An operator with wet shoes stands on the folding steel step of a floor scrubber. Design the non-slip covering for its tread.

Measured from the step's hinge line and its centre line, the flat of the tread reaches from 10 to 285 mm out and 177 mm to each side. A pedal's treadle, 60 mm wide and 90 mm long, comes up through it 150 mm out and 70 mm right of centre, and must move freely. A magnet, 20 mm across, grips the painted steel at 273 mm out on the centre line when the step is folded up. In that position the tread is only 5 mm from the bodywork.

The person weighs up to 100 kg. 500 a year.

With 5 mm to the bodywork, the covering has to be thin: 3 mm leaves 2 mm free when folded. Natural rubber sheet grips wet soles and is cut in one stroke on a steel-rule die, a cheap tool that suits 500 a year.

The mat is 352 × 244 mm with 10 mm corners. At the sides it stops 1 mm inside the flat, so no edge lies on the bends and peels. At the outer end, where a wet shoe steps on and off, it reaches to 284 mm from the hinge, 1 mm short of the tread's end. Only a notch, 24 mm wide and running from 261 mm out to that end, is left bare for the magnet; rubber between magnet and steel would cost most of the grip. The notch clears the magnet by 2 mm at each side and toward the hinge, and its inner corners are rounded so that the rubber doesn't tear there. A plain mat that stopped at 261 mm would clear the magnet too, but it would leave the outer 24 mm of the tread as slippery painted steel over the whole width.

The treadle's opening is 62 × 92 mm, 1 mm clear all round. Eighteen 16 mm holes give a wet sole extra edges. Two places of that pattern are left out, because they would fall on the treadle's opening.

CAD program (OpenSCAD, mm):

```openscad
// Step mat. x runs to the right from the centre line and y outward, with the
// hinge line at y = 235; the face at z = 0 is stood on.

$fn = 96;

SKIRT_T = 3;
STEP_Y = 188;
STEP_TOP = 520;
PEDAL_AT = [70, 385];
TREADLE = [60, 90];
MAT_HOLE = 16;
MAT_HOLES = [
    for (x = [-140:70:140], y = [315:55:499])
        if (norm([x, y] - PEDAL_AT) > TREADLE[0]) [x, y]
];

module rounded(x0, x1, y0, y1, r) {
    offset(r = r)
        offset(delta = -r)
            translate([x0, y0])
                square([x1 - x0, y1 - y0]);
}

module mat_outline() {
    rounded(12 - STEP_Y, STEP_Y - 12, 275, STEP_TOP - 1, 10);
}

// round the magnet; it runs out past the mat's end
module mat_notch() {
    rounded(-12, 12, STEP_TOP - 24, STEP_TOP + 10, 4);
}

// Round the pedal's treadle, seen from behind with the step folded.
module treadle_hole(play) {
    half = TREADLE / 2 + [play, play];
    rounded(PEDAL_AT[0] - half[0], PEDAL_AT[0] + half[0],
            PEDAL_AT[1] - half[1], PEDAL_AT[1] + half[1], 6 + play);
}

module step_mat() {
    linear_extrude(height = SKIRT_T)
        difference() {
            mat_outline();
            for (p = MAT_HOLES)
                translate(p)
                    circle(d = MAT_HOLE);
            treadle_hole(1);
            mat_notch();
        }
}

step_mat();
```
